When a robot's first axis overruns, this piece takes the blow from a fixed lug and passes it to one of two crush tubes. It slides in a curved track under the turning part. Measure from the axis and the track's open face. The track runs from radius 59 to 80.5 mm and is 12.8 deep; the tubes, 12.7 × 40 mm, lie in it with their middles at radius 67 and 30° to each side. A 1.5 mm sheet closes the track, open inside radius 72.5 over ±27.5°. The lug spans radius 58.5 to 70.5 and ±5.5°, on a deck 10 mm from the face, and stands 7.5 high. Contact must not come before 171° of turn either way. A tube folds at about 4.4 kN over 28 mm. The place is dry and greased; 300 are needed a year.

The lug pushes at about radius 65.5 and the tube resists at 67, so the dog takes 4.4 × 67 / 65.5 = 4.5 kN. It stands 9.5 mm out of the track, which leaves 0.5 mm to the deck and 7 mm of overlap with the lug. The push then acts 6 mm from the dog's root. With a root of 11.5 × 7.5 mm the bending stress is 27,000 / 108 = 250 MPa. The first fold takes more than the later ones: the tube is 6063-T6 aluminium with a 0.9 mm wall, and its 33.4 mm² yield at 215 MPa, or 7.2 kN. The dog then takes 7.3 kN, and its root 44,000 / 108 = 410 MPa. Mild steel would bend in the first crash, so I use 42CrMo4, milled from square bar, then hardened and tempered; in this size it yields at about 750 MPa.

The dog spans ±3.25°, which puts contact at 180 − 5.5 − 3.25 = 171.25°. Its outer radius of 72 clears the sheet by 0.5 mm.

The body is a piece of ring with 0.3 mm of play on each curved side and 12.6 mm thick, so it slides without jamming. Its ends are cut square to the tubes, 0.1 mm from each, so a tube is at first pressed along its own axis and starts to fold instead of tipping. But the slider turns as it runs round the track: after 28 mm its end leans 28 / 67 rad = 24° to the tube. Crush a tube in its track before the 4.4 kN is relied on over the whole 28 mm.

The blow also tips the slider, because the lug pushes 6 mm outside the track's face and the tube resists 6.4 mm inside it: at the first fold 7.3 kN × 12.4 mm = 91 N·m. On a body 30 mm long that puts 3 kN on the sheet's 8 mm rim, which bends until the dog's foot rests on the deck. Renew the sheet with the tube after a crash.

The part in CadQuery (millimetres):

```python
"""Stop slider. It runs in the track between the two buffers, which are the crush tubes; its dog stands in the way of the fixed lug.

It is drawn upside down: z = 0 is the track's open face, and z points out of the track, which is down in the robot. The robot's first axis is x = y = 0.
"""

import math
import cadquery as cq

STOP_DOG = (60.5, 72, 3.25, 9.5)
BUFFER = (12.7, 0.9, 40)
BUFFER_ANGLE = 30
STOP_TRACK = (59, 80.5, 3.5)
STOP_PLAY = 0.1


def polar(r, angle, aside=0):
    """The point at a radius and an angle, moved aside along the tangent."""
    a = math.radians(angle)
    return r * math.cos(a) - aside * math.sin(a), r * math.sin(a) + aside * math.cos(a)


def sector(r0, r1, half):
    """A piece of a ring, half an angle to each side of x."""
    return (
        cq.Workplane("XY")
        .moveTo(*polar(r0, -half))
        .threePointArc((r0, 0), polar(r0, half))
        .lineTo(*polar(r1, half))
        .threePointArc((r1, 0), polar(r1, -half))
        .close()
    )


def stop_arc(r0, r1, reach):
    """A piece of a ring whose ends are square to the two buffers, and lie so far past their middles."""

    def end(r, side):
        return polar(math.sqrt(r**2 - reach**2), side * BUFFER_ANGLE, side * reach)

    return (
        cq.Workplane("XY")
        .moveTo(*end(r0, -1))
        .threePointArc((r0, 0), end(r0, 1))
        .lineTo(*end(r1, 1))
        .threePointArc((r1, 0), end(r1, -1))
        .close()
    )


SLIDER_H = BUFFER[0] - STOP_PLAY

slider = (
    stop_arc(STOP_TRACK[0] + 3 * STOP_PLAY, STOP_TRACK[1] - 3 * STOP_PLAY, -BUFFER[2] / 2 - STOP_PLAY)
    .extrude(-SLIDER_H)
    .edges("|Z")
    .fillet(1)
)
dog = sector(*STOP_DOG[:3]).extrude(STOP_DOG[3])

result = slider.union(dog)
```
